Design the visible front half of an egg-shaped robot body. Datum: the body's axis, table at z = 0, front at -y.

The styling gives radii of 84 at z = 5, 102 at 82 and 50.8 at 191. The base supports it between radii 79 and 82 on a 3° cone, with a 5.6 mm key in front. At the top it surrounds a deck rim of radius 49, whose underside is at z = 188.8.

The rear half meets it at y = 0. Its 2.9 mm screws come at (±84, 30), joint y = -20, and (±57, 166), joint y = -25. Oval side inserts, 90 × 143 mm, straddle the joint from about z = 49 to 186; they are screwed on at (±80.7, 108) and (±66.4, 145.5), y = -35.

A 32 mm button ring sits at z = 121.5, held by 2.2 mm screws at x = ±22, y = -84. Children hug and grip the body. 30,000 a year.

All screws here run front to back, and so should the mould. Parted at y = 0 and pulled forwards, the shell needs no slides: every post stands along the pull, and the ring's 32.2 mm hole opens the same way. I choose ABS for its gloss and toughness under grabbing hands, with a 2.4 mm wall.

An inward flange at the foot stands on the base's cone, and a ledge at the top lies under the deck's rim with 0.3 mm of play. The shell is thus held at both ends without screws into either. A 6 mm notch in front takes the key.

Eight 5.8 mm posts receive the screws of the rear half and the inserts; two slimmer ones hold the button. The inserts cover most of the side joint. The longest bare stretch lies below them, so there I add a lip, 1.1 mm thick and about 2.5 mm long, to keep the two halves level.

The part in CadQuery (millimetres):

```python
"""Body front shell."""

from math import cos, pi, radians, sin, tan
import cadquery as cq

WALL = 2.4
INNER_WALL = 2.0
GAP = 0.2  # between mouldings that show
BIG_PILOT = 2.3
BIG_BOSS = 5.8
SMALL_PILOT = 1.7
SMALL_BOSS = 4.4
LIP = 1.1
FLANK_X, FLANK_Z, FLANK_LEAN = 84, 133, 21  # origin of a side insert's own axes, and their lean in degrees
SEAM_GAP = 0.3
EGG = [(84, 5), (93, 19), (99, 44), (102, 82), (98, 120), (87, 150), (70.5, 175), (50.8, 191)]  # radius, height
EGG_FOOT, EGG_TOP = EGG[0][1], EGG[-1][1]
FOOT_BORE, DECK_R, DECK_LEDGE, TOP_BORE, SEAT_DRAFT = 79, 49, 188.8, 45.4, 3
BODY_SCREWS = [((x, 30), -20) for x in (-84, 84)] + [((x, 166), -25) for x in (-57, 57)]  # (x, z), y of the joint
BUTTON_Z = 121.5
RING_D = 32
BUTTON_SEAT = 82
BUTTON_SCREW_X = 22
INSERT, INSERT_Y = (45, 72, -71, 2.35, 1.95), -13
LUG_X, LUG_Z, LUG_SCREWS = 35, -12, (-22, 18)
FLANKS = {
    side: cq.Plane(
        origin=(side * FLANK_X, 0, FLANK_Z),
        xDir=(0, side, 0),
        normal=(side * cos(radians(FLANK_LEAN)), 0, sin(radians(FLANK_LEAN))),
    )
    for side in (1, -1)
}


def oval_points(oval, count=40):
    """Points round an oval, from its bottom."""
    half, top, bottom, above, below = oval
    points = []
    for k in range(count):
        x, y = sin(2 * pi * k / count), -cos(2 * pi * k / count)
        n, high = (above, top) if y > 0 else (below, -bottom)
        r = (abs(x) ** n + abs(y) ** n) ** (-1 / n)
        points.append((half * r * x, high * r * y))
    return points


def turned(profile, at):
    """A profile of (radius, depth toward the front), turned about an axis along y through (x, z)."""
    return (
        cq.Workplane("XY", origin=(at[0], 0, at[1]))
        .polyline([(r, -depth) for r, depth in profile])
        .close()
        .revolve(360, (0, 0, 0), (0, 1, 0))
    )


def boss(at, d, tip, root, draft):
    """Drafted stud, d across at the tip."""
    return turned([(0, tip), (d / 2, tip), (d / 2 + (root - tip) * tan(radians(draft)), root), (0, root)], at)


def pilot_hole(at, d, mouth, floor):
    """Drafted pilot hole for a thread-forming screw, with a lead-in."""
    end = d / 2 - (floor - mouth) * tan(radians(0.6))
    return turned([(0, mouth), (d / 2 + 0.3, mouth), (d / 2, mouth + 0.4), (end, floor), (0, floor)], at)


def egg_line(inset, start=0, end=1):
    """Points (radius, height) of the line so far inside the body's profile."""
    line = cq.Edge.makeSpline([cq.Vector(r, 0, z) for r, z in EGG])
    points = []
    for k in range(17):
        t = start + (end - start) * k / 16
        p, along = line.positionAt(t), line.tangentAt(t)
        points.append((p.x - along.z * inset, p.z + along.x * inset))
    return points


def egg(inset, facing=-90):
    """The half of the solid body that faces that way in plan."""
    line = egg_line(inset)
    return (
        cq.Workplane("XZ")
        .spline(line)
        .lineTo(0, line[-1][1])
        .lineTo(0, line[0][1])
        .close()
        .revolve(180, (0, 0, 0), (0, 1, 0))
        .rotate((0, 0, 0), (0, 0, 1), facing - 90)
    )


def foot_seat(r):
    """The slightly conical face by which the shells stand on the base."""
    return r, EGG_FOOT - (EGG[0][0] - r) * tan(radians(SEAT_DRAFT))


def deck_seat(r, play=0):
    """The slightly conical underside of the deck's rim, or the shells' ledge, with play below it."""
    return r, DECK_LEDGE - play - (DECK_R - r) * tan(radians(SEAT_DRAFT))


def flank_window(side):
    """What the shells lose for a flank insert."""
    return (
        cq.Workplane(FLANKS[side])
        .workplane(offset=-24)
        .center(0, INSERT_Y)
        .spline(oval_points(INSERT), periodic=True, parameters=list(range(41)), makeWire=True)
        .extrude(80 + 24)
        .cut(egg(WALL + 1, 90 - 90 * side))
    )


def seam_band(outer, inner, start, end, angle):
    """A strip of the lower seam, between two depths in the wall"""
    a, b = egg_line(outer, start, end), egg_line(inner, start, end)
    return (
        cq.Workplane("XZ")
        .spline(a)
        .lineTo(*b[-1])
        .spline(b[::-1])
        .close()
        .revolve(angle, (0, 0, 0), (0, 1, 0))
    )


def body_half():
    """Front half of the egg's wall, with its foot flange, its ledge for the deck and the flanks' windows."""
    inner = egg_line(WALL, 0.02, 0.975)
    return (
        cq.Workplane("XZ")
        .spline(EGG)
        .lineTo(DECK_R + GAP, EGG_TOP)
        .lineTo(*deck_seat(DECK_R + GAP, SEAM_GAP))
        .lineTo(*deck_seat(TOP_BORE, SEAM_GAP))
        .lineTo(TOP_BORE, DECK_LEDGE - 2.3)
        .lineTo(*inner[-1])
        .spline(inner[::-1])
        .lineTo(FOOT_BORE, EGG_FOOT + 2)
        .lineTo(*foot_seat(FOOT_BORE))
        .close()
        .revolve(180, (0, 0, 0), (0, -1, 0))
        .cut(flank_window(1))
        .cut(flank_window(-1))
        .cut(
            cq.Workplane("XY", origin=(0, -(FOOT_BORE - 0.25), EGG_FOOT + 1))
            .box(6, 3.5, 4)
        )
    )


def lug_places():
    """x and z of the screws that hold the flanks."""
    places = [flank.toWorldCoords((0, y, LUG_Z)) for flank in FLANKS.values() for y in LUG_SCREWS]
    return [(p.x, p.z) for p in places]


button = [(x, BUTTON_Z) for x in (-BUTTON_SCREW_X, BUTTON_SCREW_X)]
posts = [(at, BIG_BOSS, BIG_PILOT, -y, 20) for at, y in BODY_SCREWS]
posts += [(at, BIG_BOSS, BIG_PILOT, LUG_X, 19) for at in lug_places()]
posts += [(at, SMALL_BOSS, SMALL_PILOT, BUTTON_SEAT + INNER_WALL, 8) for at in button]

strip = seam_band(WALL - LIP, WALL - 0.05, 0.025, 0.19, 1.5)
shell = body_half().union(strip).union(strip.mirror("YZ"))

skin = egg(WALL / 2)
for at, d, pilot, tip, depth in posts:
    shell = shell.union(boss(at, d, tip, 110, 0.6).intersect(skin))
    shell = shell.cut(pilot_hole(at, pilot, tip, tip + depth))

shell = shell.cut(
    cq.Workplane("XZ", origin=(0, -BUTTON_SEAT, BUTTON_Z))
    .circle((RING_D + GAP) / 2)
    .extrude(30)
)

result = shell
```
